The spray tank of a hexacopter hangs between its legs and also carries the batteries and the pump set. Origin: the aircraft's centre at arm height; x forward, z up.

- Holds 10 L of pesticide mix and drains fully.
- Hung from four M5 threads at (±63, ±152) in brackets whose undersides are at z -214. The legs' inner faces are 169 mm from the middle there.
- Battery tray: on M4 threads at (-116, 0) and (116, ±75), z -172, with 180 mm of width free above it.
- Filler neck: 100 mm opening at x 239, z -150.
- Outlet: 24 mm opening at x 112, facing down.
- M4 threads at z -290: (-102, ±31), (-58, ±31), (50, -46), (-22, -46), (-20, 72), (-68, 72), (40, 24), (-14, 24).
- Two more M4 threads square to the sump's front face, at (146, ±38), z -303.
- In a 3 g landing: 294 N of liquid, centred near x 45, 150 N of batteries, near x 7, and about 55 N of tank and pump set, near x 30.
- 500 a year.

Only 500 a year, a closed hollow and a chemical load point to rotational moulding in HDPE, with a 3 mm wall. Brass inserts sit on pins in the mould, so no thread pierces the wall. The two in the sump's front face lie across the mould's draw, so their pins must be pulled before it opens. The filler and outlet openings are routed afterwards.

The top is sunk to z -175 as a deck for the batteries, with pads 3 mm high that bring the tray to its level. To win back volume, the hull reaches forward into a round nose under the filler. I estimate 10.6 L. A sump goes 25 mm below the belly, with the outlet at its lowest face. The floors of the belly and the ledges are level, though, so on level ground the tank doesn't drain fully: each millimetre that stands there is about 45 mL. The belly can't slope, since the pump set's threads all lie at one height. The instructions therefore have the aircraft's tail raised by 5 degrees for draining, with a 44 mm block under the rear end of each 500 mm skid, which runs the rest forward into the sump. Only two thin wedges then stay, in front of the outlet and of the sump: (15 x 1.3 x 110 + 9 x 0.8 x 178) / 2 = 1700 mm3, or about 2 mL of the 10 L, which the rinsing water thins out.

Ledges 26.8 mm deep along both sides take the four bolts. Each bolt passes through a closed, moulded hole, wide enough for a steel sleeve that stops the plastic being crushed. The liquid hangs forward, so each front bolt takes the most: (294 x 108 + 150 x 70 + 55 x 93) / (2 x 126) = 188 N. Under a 15 mm washer that is 2.4 MPa, which HDPE bears easily.

The bolts must also find their threads. A rotational moulding can be 1% off, which puts each hole 1.5 mm out sideways and 0.6 mm lengthwise, or 1.65 mm in all. With holes of 8.4 mm, which just pass the 8 mm sleeves, hole, sleeve and bolt have only 0.35 mm of play: a miss of up to 1.3 mm. The holes are therefore 11.2 mm wide, which gives 1.75 mm of play, and the recesses for the washers are 19 mm wide, so that these can shift with the bolts.

The bracket's 11 mm boss would slip into so wide a hole, so a second 15 mm washer lies between them, and the ledge's top is 1.2 mm below the bracket to make room for it. The sleeves are cut to 26.4 mm, 0.4 mm less than the ledge, so that the washers grip the plastic even where it is 1% thin. All four bolts are started before any is tightened.

The part in CadQuery (millimetres):

```python
"""Tank."""

import math
import cadquery as cq

CLAMP_D = 25
LEG_X = 63
HOSE_LANE = CLAMP_D / 2 + 6.5 - LEG_X
TANK_TOP, TANK_BOTTOM, TANK_WALL, TANK_ROUND, TANK_LEAN = -150, -290, 3, 8, 13
TANK_PLAN = [(-134, 44), (-68, 130), (123, 130), (166, 89)]
NECK_X, NOSE_RADIUS, NECK_BORE = 239, 69, 100
BILGE, BILGE_SLOPE = (152, -240), 39
CHIN, CHIN_SLOPE = (175, -278), 38
TAIL, TAIL_SLOPE = (-132, TANK_BOTTOM), 50
LEDGE_ENDS, LEDGE_Y, LEDGE_TOP, LEDGE_BOTTOM, TANK_BOLT_Y = (-80, 110), 166, -215.2, -242, 152  # a 1.2 mm washer lies between ledge and bracket
TANK_BOLT_HOLE = 11.2  # the moulding may be 1% off: the 8 mm sleeve floats until its bolt is tightened
TANK_WASHER_ROOM = 19  # and so does the 15 mm washer
DECK_Z, DECK_HALF, DECK_FRONT = -175, 93, 132
CHANNEL_Y, CHANNEL_WIDE, CHANNEL_DEEP, CHANNEL_ENDS, CHANNEL_RAMP = 44, 28, 13, (-16, 118), 40
NOTCH_ENDS, NOTCH_DEEP, PANEL_DEEP, PANEL_BOTTOM = (-24, 42), 10, 7, -197
BRACKET_BAY, BRACKET_BAY_Y = 30, 137
SUMP_ENDS, SUMP_HALF, SUMP_Z, SUMP_DRAFT, OUTLET_X, OUTLET_HOLE = (72, 144), 62, -315, 22, 112, 24
SUMP_ROUND, SUMP_INSERT_Y, SUMP_INSERT_Z = 8, 38, -303
PAD_HIGH, LATCH_X = 3, -116
PLATE_SCREWS = [(116, 75), (116, -75)]
PLATE_RESTS = [(-75, 74), (-75, -74)]
PUMP_AT, RADAR_AT, METER_AT, STRAINER_AT = (-80, 0), (14, -46), (HOSE_LANE, 72), (13, 0)
PUMP_SCREWS = [(sx * 22, sy * 31) for sx in (1, -1) for sy in (1, -1)]
RADAR_SCREWS, METER_SCREWS, STRAINER_SCREWS = [(36, 0), (-36, 0)], [(24, 0), (-24, 0)], [(27, 24), (-27, 24)]
BELLY_SCREWS = [(at[0] + x, at[1] + y) for at, holes in ((PUMP_AT, PUMP_SCREWS), (RADAR_AT, RADAR_SCREWS), (METER_AT, METER_SCREWS), (STRAINER_AT, STRAINER_SCREWS))
                for x, y in holes]
PLATE_Z = DECK_Z + PAD_HIGH
Z = cq.Vector(0, 0, 1)
SIDES = (1, -1)


def sin(degrees):
    return math.sin(math.radians(degrees))


def cos(degrees):
    return math.cos(math.radians(degrees))


def tan(degrees):
    return math.tan(math.radians(degrees))


def peg(at, way, d, length, draft=0.0):
    """A round boss or hole that starts at diameter d and narrows along its way."""
    at = cq.Vector(at)
    if draft:
        return cq.Solid.makeCone(d / 2, d / 2 - length * tan(draft), length, at, way)
    return cq.Solid.makeCylinder(d / 2, length, at, way)


def inset(points, by):
    """The corners of an anticlockwise polygon whose sides are moved inward."""
    out = []
    for a, b, c in zip(points[-1:] + points[:-1], points, points[1:] + points[:1]):
        m, n = (Z.cross((cq.Vector(*q) - cq.Vector(*p)).normalized()) for p, q in ((a, b), (b, c)))
        out.append((cq.Vector(*b) + (m + n) * (by / (1 + m.dot(n)))).toTuple()[:2])
    return out


def prism(points, z0, z1, draft=0.0):
    """An anticlockwise polygon drawn from z0 to z1, narrowing by its draft."""
    foot, top = [(*p, z0) for p in points], [(*p, z1) for p in inset(points, abs(z1 - z0) * tan(draft))]
    walls = [[foot[k - 1], foot[k], top[k], top[k - 1]] for k in range(len(points))]
    faces = [cq.Face.makeFromWires(cq.Wire.makePolygon([cq.Vector(*p) for p in corners], close=True))
             for corners in (foot, top, *walls)]
    return cq.Workplane(obj=cq.Solid.makeSolid(cq.Shell.makeShell(faces)))


def oblong(x0, x1, y0, y1):
    return [(x0, y0), (x1, y0), (x1, y1), (x0, y1)]


def mirrored(half):
    """A whole outline from its half on +y, given anticlockwise."""
    return half + [(x, -y) for x, y in half[::-1] if y]


def beyond(at, way):
    """All the room on the far side of a plane."""
    return cq.Workplane(cq.Plane(at, None, way)).rect(2000, 2000).extrude(1000)


def group(solids):
    """Several solids on one workplane."""
    return cq.Workplane().newObject(solids)


SUMP_FACE = cq.Vector(cos(SUMP_DRAFT), 0, -sin(SUMP_DRAFT))


def sump_inserts():
    """On the sump's front face, above its round."""
    foot = cq.Vector(SUMP_ENDS[1] - SUMP_ROUND, 0, SUMP_Z + SUMP_ROUND) + SUMP_FACE * SUMP_ROUND
    return [cq.Vector(foot.x + (SUMP_INSERT_Z - foot.z) * tan(SUMP_DRAFT), s * SUMP_INSERT_Y, SUMP_INSERT_Z) for s in SIDES]


def tank_undersides():
    """The planes that bound the tank below, with their normals outward."""
    return [(cq.Vector(0, 0, TANK_BOTTOM), -Z),
            *[(cq.Vector(0, s * BILGE[0], BILGE[1]), cq.Vector(0, s * sin(BILGE_SLOPE), -cos(BILGE_SLOPE))) for s in SIDES],
            (cq.Vector(CHIN[0], 0, CHIN[1]), cq.Vector(sin(CHIN_SLOPE), 0, -cos(CHIN_SLOPE))),
            (cq.Vector(TAIL[0], 0, TAIL[1]), cq.Vector(-sin(TAIL_SLOPE), 0, -cos(TAIL_SLOPE)))]


def swollen(core, by):
    """A solid grown all round, which rounds its edges."""
    shells = core.solids().shell(by).shells().vals()
    return cq.Solid.makeSolid(max(shells, key=lambda shell: shell.Area()))


def tank_hull(wall):
    """The faceted hull with its round nose."""
    shrink = TANK_ROUND * (1 - sin(TANK_LEAN)) / cos(TANK_LEAN)
    cheek = cq.Vector(*TANK_PLAN[-1]) - cq.Vector(NECK_X, 0)
    tangent = math.degrees(math.atan2(cheek.y, cheek.x) - math.acos(NOSE_RADIUS / cheek.Length))

    def plan(z, by):
        touch = (NECK_X + NOSE_RADIUS * cos(tangent), NOSE_RADIUS * sin(tangent))
        corners = inset(mirrored([touch] + TANK_PLAN[::-1]), by)[1:-1]
        r = NOSE_RADIUS - by
        x, y = NECK_X + r * cos(tangent), r * sin(tangent)
        outline = cq.Workplane("XY", origin=(0, 0, z)).moveTo(x, -y).threePointArc((NECK_X + r, 0), (x, y))
        for corner in corners:
            outline = outline.lineTo(*corner)
        return outline.close().val()

    top, deep = TANK_TOP - TANK_ROUND, TANK_TOP - TANK_BOTTOM
    core = cq.Workplane(obj=cq.Solid.makeLoft([plan(top, shrink), plan(top - deep, shrink - deep * tan(TANK_LEAN))], True))
    for at, way in tank_undersides():
        core = core.cut(beyond(at - way * TANK_ROUND, way))
    return swollen(core, TANK_ROUND - wall)


def tank_skin(wall):
    """The tank as a solid, or the room inside it: what stands out shrinks by the wall, what is sunk in grows."""
    def proud(x0, x1, y0, y1, z0, z1, draft, r=6):
        return swollen(prism(oblong(x0 + r, x1 - r, y0 + r, y1 - r), z0 + r, z1 - r, -draft), r - wall)

    def sunk(x0, x1, y0, y1, z0, draft, r=4):
        return swollen(prism(oblong(x0 + r, x1 - r, y0 + r, y1 - r), z0 + r, TANK_TOP + 20, -draft), r + wall)

    def channel(y, r=4):
        core = prism(oblong(CHANNEL_ENDS[0] - 60, CHANNEL_ENDS[1] - r, y + r - CHANNEL_WIDE / 2, y - r + CHANNEL_WIDE / 2), DECK_Z - CHANNEL_DEEP + r, DECK_Z + 10, -4)
        way = cq.Vector(sin(CHANNEL_RAMP), 0, cos(CHANNEL_RAMP))
        return swollen(core.intersect(beyond(cq.Vector(CHANNEL_ENDS[0], 0, DECK_Z) + way * r, way)), r + wall)

    def pocket(at, way, deep, d=5):
        hole = peg(at, way, d + 2 * wall, deep + wall)
        if not wall:
            return hole
        end = cq.Vector(at) + way * (deep + wall)
        return cq.Workplane(obj=hole).edges(cq.selectors.NearestToPointSelector(end.toTuple())).fillet(wall).val()

    side = TANK_PLAN[1][1]
    skin = (
        cq.Workplane(obj=tank_hull(wall))
        .union(group([proud(*LEDGE_ENDS, -LEDGE_Y, LEDGE_Y, LEDGE_BOTTOM, LEDGE_TOP, 0)]))
        .union(group([proud(*SUMP_ENDS, -SUMP_HALF, SUMP_HALF, SUMP_Z, TANK_BOTTOM + 18, SUMP_DRAFT, SUMP_ROUND)]))
        .cut(group([sunk(-250, DECK_FRONT, -DECK_HALF, DECK_HALF, DECK_Z, 6)]))
        .cut(group([channel(s * CHANNEL_Y) for s in SIDES]))
        .cut(group([sunk(*NOTCH_ENDS, -200, 200, TANK_TOP - NOTCH_DEEP, 8)]))
        .cut(group([sunk(sx * LEG_X - BRACKET_BAY / 2, sx * LEG_X + BRACKET_BAY / 2, *sorted((sy * BRACKET_BAY_Y, sy * 200)), LEDGE_TOP, 2) for sx in SIDES for sy in SIDES]))
    )
    back = [(side - PANEL_DEEP + 3 + (TANK_TOP - z) * tan(TANK_LEAN), z) for z in (PANEL_BOTTOM + 3, TANK_TOP + 10)]
    for s in SIDES:
        panel = (
            cq.Workplane("YZ", origin=(NOTCH_ENDS[0] + 8, 0, 0))
            .polyline([(s * y, z) for y, z in back + [(200, back[1][1]), (200, back[0][1])]])
            .close()
            .extrude(NOTCH_ENDS[1] - NOTCH_ENDS[0] - 16)
        )
        skin = skin.cut(group([swollen(panel, 3 + wall)]))
    # Pads for the battery plate, blind pockets for inserts, and a hole through the ledge for each bolt
    pads = [(LATCH_X, 0), *PLATE_SCREWS, *PLATE_RESTS]
    bolts = [(sx * LEG_X, sy * TANK_BOLT_Y) for sx in SIDES for sy in SIDES]
    return (
        skin.union(group([peg((x, y, DECK_Z - wall - 1), Z, 26 - wall, PAD_HIGH + 1, 35) for x, y in pads]))
        .cut(group([pocket((x, y, PLATE_Z + 1), -Z, 11) for x, y in pads[:3]]))
        .cut(group([pocket((x, y, TANK_BOTTOM), Z, 10) for x, y in BELLY_SCREWS]))
        .cut(group([pocket(at, -SUMP_FACE, 10) for at in sump_inserts()]))
        .cut(group([pocket((x, y, LEDGE_BOTTOM - 20), Z, 20, TANK_WASHER_ROOM) for x, y in bolts]))
        .cut(group([peg((x, y, LEDGE_BOTTOM), Z, TANK_BOLT_HOLE + 2 * wall, LEDGE_TOP - LEDGE_BOTTOM) for x, y in bolts]))
    )


tank = (
    tank_skin(0)
    .cut(tank_skin(TANK_WALL))
    .cut(group([peg((NECK_X, 0, TANK_TOP), -Z, NECK_BORE, TANK_WALL + 1), peg((OUTLET_X, 0, SUMP_Z), Z, OUTLET_HOLE, TANK_WALL + 1)]))
)

result = tank
```
